What keeps the air gap of our three-phase choke open? That is this part's job, at 10,000 a year.

It lies between three upright limbs and the yoke above them. The limbs are 30 mm wide and 31.5 mm deep, at 60 mm pitch, 150 mm over all. The gap to fill is 5 mm; the middle limb is shorter, but a pad already brings it level. Magnetic pull squeezes each limb's place with up to 550 N, 100 to 120 times a second.

Between the limbs, the tops of three plastic coil formers lie 0.2 mm below the limbs' level. They must not be able to rise. Nothing may stand out past the core's faces. The material must be neither magnetic nor conductive, and must last at 130 °C. Resin later soaks the assembly.

Three separate pads would set the gap, but would leave the coil formers free to rise. I use a single strip that crosses all three limbs and the spaces between them, so it also holds the formers down with 0.2 mm of play.

It is aramid pressboard card, which insulates, stands the heat and takes up the bonding resin. The 5 mm thickness is the gap itself and comes from the stock, so a steel-rule die only has to cut a plain outline with 1 mm corners.

At 26 x 145 mm, the strip stays 2.75 mm inside the core's broad faces and 2.5 mm inside its ends. On an outer limb it still bears on 26 x 27.5 = 715 mm². The 550 N pull then presses it with less than 0.8 MPa.

CAD program (FreeCAD, mm):

```python
"""Gap strip."""

import FreeCAD as App
import Part
from FreeCAD import Vector

STRIP_T = 5
STRIP = (26, 145, STRIP_T, 1)  # stuck across the three limbs; it also keeps the bobbins down


def flat(length, width, thickness, radius):
    box = Part.makeBox(length, width, thickness, Vector(-length / 2, -width / 2, 0))
    upright = [
        e for e in box.Edges
        if abs(e.Vertexes[0].Z - e.Vertexes[1].Z) > thickness / 2
    ]
    return box.makeFillet(radius, upright)


result = flat(*STRIP)
Part.show(result)
```
